This is the hollow main shaft of a motor-driven rotary indexer for milling machines; 300 a year. Distances run forward from its rear end face, angles from the wheel key.

- Crossed roller bearing, 80 bore, 16 wide: 47 to 63, held against a shoulder in front.
- Worm wheel, 70 bore: 15 to 47, with a 12 x 8 x 28 key centred at 32.5. An M70 x 2 locknut, 14 wide, clamps wheel and bearing ring from behind.
- Lip seal for a 110 shaft: 69 to 77.
- Nose flange: seats at 79, with a 72 stub 5 long and an 8 mm drive pin 45 off the axis at 90 degrees, standing out 7.
- Clamp discs on the rear face: a ring with a 48 pilot, 3 long, and eight M5 screws on a 57 circle from 4.5 degrees. Six run on into the flange; those at 4.5 and 184.5 degrees end in the spindle.
- 40 mm bar passes through.
- Torque 150 N m; work load 750 N.

The bar and the 70 mm wheel seat fix the wall: a 44 mm bore clears the bar by 2 mm a side and leaves 13 mm of steel for the screws. I turn it from quenched and tempered 42CrMo4 bar, harden the 110 mm seal track by induction, and grind the seats.

Diameters step up from the rear, 70, 80, 90 and 110, so wheel and bearing slide on from behind and the 90 shoulder stops the bearing. A 67 mm relief gives the M70 thread its run-out.

Six 5.5 mm holes run the whole 73.5 mm from the rear face to the stub's recess, and are drilled from both ends. The hole beside the key cannot go through: it would reach 31.25 mm from the axis, and the keyseat's floor lies at 30. So that one and its opposite are tapped M5 and end 13 mm deep, before the keyseat begins at 18.5.

The recesses for stub and pilot are 0.5 and 1 mm deeper than what enters them, so the flat faces seat first.

The model, in FreeCAD:

```python
"""Spindle. z runs forward, with the rear end face at z = 37; the wheel key is on +x, and angles run from there towards +y."""

from math import cos, dist, radians, sin

import FreeCAD as App
import Part
from FreeCAD import Vector

PITCH = {3: 0.5, 4: 0.7, 5: 0.8, 6: 1, 8: 1.25, 10: 1.5}
CORE = {3: 2.5, 4: 3.3, 5: 4.2, 6: 5, 8: 6.8, 10: 8.5}
CLEAR = {3: 3.4, 4: 4.5, 5: 5.5, 6: 6.6, 8: 9}
THREAD_DEPTH = {3: 7, 4: 10, 5: 11, 6: 12, 8: 19, 10: 21}
BORE = 44
ADAPTER_BACK = 116
COLLAR_D, COLLAR_BACK, SHOULDER_D = 110, 102, 90
STUB_D = 72
STUB_END = 111
BEARING_BORE = 80
BEARING_BACK = 84
BEARING_FRONT = 100
SEAT_D, HUB_BACK, SPINDLE_END, PILOT_D = 70, 52, 37, 48
WHEEL_KEY, WHEEL_KEY_AT = (12, 8, 28, 5, 3.3), 69.5  # DIN 6885: width, height, length, depth in shaft, in hub
PIN_HOLE = (8.05, 7.5)


def polar(radius, angle):
    return radius * cos(radians(angle)), radius * sin(radians(angle))


def bolt_circle(d, count, start=0):
    return [polar(d / 2, start + 360 * i / count) for i in range(count)]


RING_HOLES = bolt_circle(57, 8, 4.5)
RING_SCREWS = RING_HOLES[::4]  # two keep the disc stack on the spindle; six go on through it into the nose adapter
ADAPTER_SCREWS = [place for place in RING_HOLES if place not in RING_SCREWS]
DRIVE_PIN = [(0, 45)]
UP = Vector(0, 0, 1)
DOWN = Vector(0, 0, -1)


SPINDLE = [(PILOT_D, SPINDLE_END), (SEAT_D, SPINDLE_END, 1.5), (SEAT_D, HUB_BACK - 1), (SEAT_D - 3, HUB_BACK - 1),
           (SEAT_D - 3, HUB_BACK + 3), (SEAT_D, HUB_BACK + 3), (SEAT_D, BEARING_BACK + 0.5),
           (BEARING_BORE + 0.01, BEARING_BACK + 0.5, 0.5), (BEARING_BORE + 0.01, BEARING_FRONT), (SHOULDER_D, BEARING_FRONT),
           (SHOULDER_D, COLLAR_BACK), (COLLAR_D, COLLAR_BACK, 1), (COLLAR_D, ADAPTER_BACK, 1.5), (STUB_D, ADAPTER_BACK, 0.8),
           (STUB_D, STUB_END - 0.5), (BORE, STUB_END - 0.5), (BORE, SPINDLE_END + 4), (PILOT_D, SPINDLE_END + 4)]


def chamfered(section):
    """The (radius, station) corners of a section, with its chamfers cut."""
    corners, points = [(p[0] / 2, p[1]) for p in section], []
    for i, here in enumerate(corners):
        if len(section[i]) == 2:
            points.append(here)
            continue
        for other in (corners[i - 1], corners[(i + 1) % len(corners)]):
            points.append(tuple(a + (b - a) * section[i][2] / dist(here, other) for a, b in zip(here, other)))
    return points


def turn(section):
    points = [Vector(r, 0, z) for r, z in chamfered(section)]
    face = Part.Face(Part.makePolygon(points + points[:1]))
    return face.revolve(Vector(0, 0, 0), Vector(0, 0, 1), 360)


def drill(body, points, level, facing, d, depth):
    for u, v in points:
        body = body.cut(Part.makeCylinder(d / 2, depth, Vector(u, v, level), facing))
    return body


def drill_depth(size):
    return THREAD_DEPTH[size] + 2.5 * PITCH[size]


def tap(body, points, level, facing, size):
    body = drill(body, points, level, facing, size, THREAD_DEPTH[size])
    return drill(body, points, level, facing, CORE[size], drill_depth(size))


def dowel_hole(body, points, level, facing, d, depth):
    body = drill(body, points, level, facing, d, depth)
    return drill(body, points, level, facing, d - 0.2, depth + 0.5)


def keyseat(body, key, shaft_d, station):
    width, length, depth = key[0], key[2], key[3]
    floor = shaft_d / 2 - depth
    r = width / 2
    low, high = station - length / 2, station + length / 2
    a, b = Vector(floor, -r, low + r), Vector(floor, -r, high - r)
    c, d = Vector(floor, r, high - r), Vector(floor, r, low + r)
    rim = Part.Wire([
        Part.LineSegment(a, b).toShape(),
        Part.Arc(b, Vector(floor, 0, high), c).toShape(),
        Part.LineSegment(c, d).toShape(),
        Part.Arc(d, Vector(floor, 0, low), a).toShape(),
    ])
    # the cutter stands 1 mm proud of the shaft
    return body.cut(Part.Face(rim).extrude(Vector(depth + 1, 0, 0)))


spindle = turn(SPINDLE)
spindle = drill(spindle, ADAPTER_SCREWS, STUB_END, DOWN, CLEAR[5], STUB_END - SPINDLE_END)
spindle = dowel_hole(spindle, DRIVE_PIN, ADAPTER_BACK, DOWN, *PIN_HOLE)
spindle = tap(spindle, RING_SCREWS, SPINDLE_END, UP, 5)
spindle = keyseat(spindle, WHEEL_KEY, SEAT_D, WHEEL_KEY_AT)

result = spindle
Part.show(result)
```
